Two screws tighten the chains of a pipe-crawling saw carriage by drawing a sliding bar toward a fixed one, each under up to 10 kN. Taking the fixed bar's outer face as zero, the screw passes through its 18.5 mm hole, 33 mm long, and works in a 26 mm long bronze nut, Tr18x4, that starts at 41 mm when the slide is fully out and must be able to stand 80 mm further away; the gearbox swings past at 173 mm. A thrust washer, 4 mm thick with a 20 mm bore, has to sit fast under the head, the crew sets 27 N m with a torque wrench in the trench, and the screw must not come out of its nut by accident; 400 a year.

The screw works as a draw bolt: the washer bears on the fixed bar, and turning the screw pulls the nut outward. The thread runs from 15 to 158 mm, which covers the nut's far position at 147 mm. The tip ends at 171 mm, 2 mm short of the gearbox.

The weakest section is the 13.2 mm relief behind the thread: 10,000 / 137 = 73 MPa in tension, modest for C45. The lead angle is about 4.5°, so the greased thread holds its setting.

The head is a hexagon of 27 mm, 19 mm high. Below it a 20.06 mm seat grips the washer. The tip carries an M12 thread and a 3 mm cross hole for a pinned collar, which keeps the screw captive.

It is turned from bar against the tailstock. Both thread ends are chamfered past the root, so no turn ends in a feather edge, and tumbling takes the burrs off the crests before zinc plating.

CAD program (build123d, mm):

```python
"""Tension screw. z runs from the tip toward the head. With the washer on the fixed bar, the bar's outer face is at z = 271, and the brief's distances count down from there."""

import math
from build123d import *

PRESS = 0.06
SLIDE_AT = 157
BOSS_FLATS = 33
TENSION_D, TENSION_PITCH = 18, 4  # Tr18x4, ISO 2904
HEAD_AT, HEAD_AF, HEAD_H, SHANK_L = 275, 27, 19, 13
WASHER_T = 4
COLLAR_AT = 100
COLLAR_L = 13
COLLAR_THREAD, COLLAR_RELIEF, COLLAR_PIN_D, COLLAR_PIN_H = 12, 3, 3, 4.5  # the collar only keeps the screw from leaving its nut
WASHER_SEAT = 20
SHARP = 0


def steps(start, *runs):
    """Corners (radius, z, chamfer) of a stepped round face. A run is (diameter, where it ends) or (diameter, end, chamfer)."""
    corners = []
    for k, (d, end, *edge) in enumerate(runs):
        sharp = [0 <= n < len(runs) and runs[n][2:] == (SHARP,) for n in (k - 1, k + 1)]
        corners += [(d / 2, z, 0 if bare else edge[0] if edge else 0.5) for z, bare in zip((start, end), sharp)]
        start = end
    return corners


def centre_hole(z, way, d=4):
    """A 60 degree centre in the end at z, which opens toward way."""
    return [(0, z - way * d / 2 / math.tan(math.radians(30)), 0), (d / 2, z, 0)][::way]


def profile(outside, inside=()):
    """The half section of a turned piece as (radius, z), with its outer corners chamfered."""
    inside = list(inside)
    if not inside or inside[0][1] != outside[0][1]:
        inside.insert(0, (0, outside[0][1], 0))
    if inside[-1][1] != outside[-1][1]:
        inside.append((0, outside[-1][1], 0))
    corners, points = outside + inside[::-1], []
    corners = [c for c, before in zip(corners, corners[-1:] + corners) if c[:2] != before[:2]]
    for before, (r, z, edge), after in zip(corners[-1:] + corners, corners, corners[1:] + corners[:1]):
        a, b = Vector(before[0] - r, before[1] - z), Vector(after[0] - r, after[1] - z)
        if edge and r > 0 and abs(a.dot(b)) < 1e-9 and a.cross(b).Z < 0:
            edge = min(edge, round(0.3 * min(a.length, b.length) + 0.6 * (edge > 0.5), 1))
            points += [(r + v.X * edge / v.length, z + v.Y * edge / v.length) for v in (a, b)][:2 if edge else 1]
        else:
            points.append((r, z))
    return points


def half_section(points):
    with BuildSketch(Plane.XZ) as section:
        Polygon(*points, align=None)
    return section.sketch


def cross_hole(d, z, length=60):
    with Locations((0, 0, z)):
        Cylinder(d / 2, length, rotation=(0, 90, 0), mode=Mode.SUBTRACT)


def helical_grooves(groove, start, end, middle):
    """One turn of the groove at each pitch from start to end. It crosses the +x side at middle."""
    lead, pitch, floor, mouth = groove["lead"], groove["pitch"], groove["floor"] / 2, groove["mouth"] / 2
    mouth += math.copysign(0.3, mouth - floor)
    wide = groove["tip"] / 2 + abs(mouth - floor) * math.tan(math.radians(groove["angle"] / 2))
    with BuildPart() as turn:
        with BuildLine() as path:
            Helix(lead, lead, floor, lefthand=groove["hand"] < 0)
        sweep(half_section([(floor, -groove["tip"] / 2), (mouth, -wide), (mouth, wide), (floor, groove["tip"] / 2)]), path.line, is_frenet=True)
    first, last = math.floor((start - middle - lead - wide) / pitch) + 1, math.floor((end - middle + wide) / pitch)
    return [Pos(0, 0, middle + k * pitch) * turn.part for k in range(first, last + 1)]


def threaded(points, groove, middle):
    """A turned length with the groove cut right through it."""
    heights = [z for _, z in points]
    with BuildPart() as length:
        revolve(half_section(points), Axis.Z)
        add(helical_grooves(groove, min(heights), max(heights), middle), mode=Mode.SUBTRACT)
    return length.part


def trapezoid(d, pitch, inside=False):
    """The groove of a trapezoidal thread, ISO 2904, with 0.1 of play on each flank."""
    floor, mouth = (d + 0.5, d - pitch) if inside else (d - pitch - 0.5, d)
    return dict(lead=pitch, pitch=pitch, floor=floor, mouth=mouth, angle=30, hand=1, tip=round(0.366 * pitch - 0.134 + 0.1, 2))


def run_out(groove):
    """The diameter, just past a thread's root, that its ends are chamfered to, so that no turn ends in a feather edge."""
    return groove["floor"] + math.copysign(0.3, groove["floor"] - groove["mouth"])


def thread_blank(groove, start, end):
    """Corners of the face that a trapezoidal thread is cut in, with both chamfers."""
    crest, root = groove["mouth"] / 2, run_out(groove) / 2
    return [(root, start, 0), (crest, start + abs(crest - root), 0), (crest, end - abs(crest - root), 0), (root, end, 0)]


TENSION_THREAD = trapezoid(TENSION_D, TENSION_PITCH)
TENSION_FROM, TENSION_TO = COLLAR_AT + COLLAR_L, HEAD_AT - SHANK_L - 1.5 * TENSION_PITCH
HEAD_CORNERS = round(HEAD_AF / math.cos(math.radians(30)) - 0.4, 1)
COLLAR_PIN = COLLAR_AT + COLLAR_PIN_H
TENSION_CORE, TENSION_BLANK = steps(TENSION_FROM, (run_out(TENSION_THREAD), TENSION_TO, SHARP)), thread_blank(TENSION_THREAD, TENSION_FROM, TENSION_TO)


def tension_screw(middle):
    # the thread ends in a relief
    return profile(steps(COLLAR_AT, (COLLAR_THREAD, TENSION_FROM - COLLAR_RELIEF, 1.2), (COLLAR_THREAD - 2.4, TENSION_FROM)) + middle
                   + steps(TENSION_TO, (run_out(TENSION_THREAD), HEAD_AT - SHANK_L), (TENSION_D - 0.2, HEAD_AT - WASHER_T), (WASHER_SEAT + PRESS, HEAD_AT), (HEAD_CORNERS, HEAD_AT + HEAD_H, 1.5)),
                   centre_hole(COLLAR_AT, -1))


NUT_AT = SLIDE_AT - BOSS_FLATS / 2


def hexagon_flats(across, start, end):
    with BuildSketch(Plane.XY.offset(start)) as waste:
        Circle(across)
        RegularPolygon(across / 2, 6, major_radius=False, mode=Mode.SUBTRACT)
    extrude(waste.sketch, amount=end - start, mode=Mode.SUBTRACT)


with BuildPart() as screw:
    revolve(half_section(tension_screw(TENSION_CORE)), Axis.Z)
    hexagon_flats(HEAD_AF, HEAD_AT, HEAD_AT + HEAD_H)
    cross_hole(COLLAR_PIN_D, COLLAR_PIN)
    add(threaded(profile(TENSION_BLANK), TENSION_THREAD, NUT_AT))

result = screw.part
```
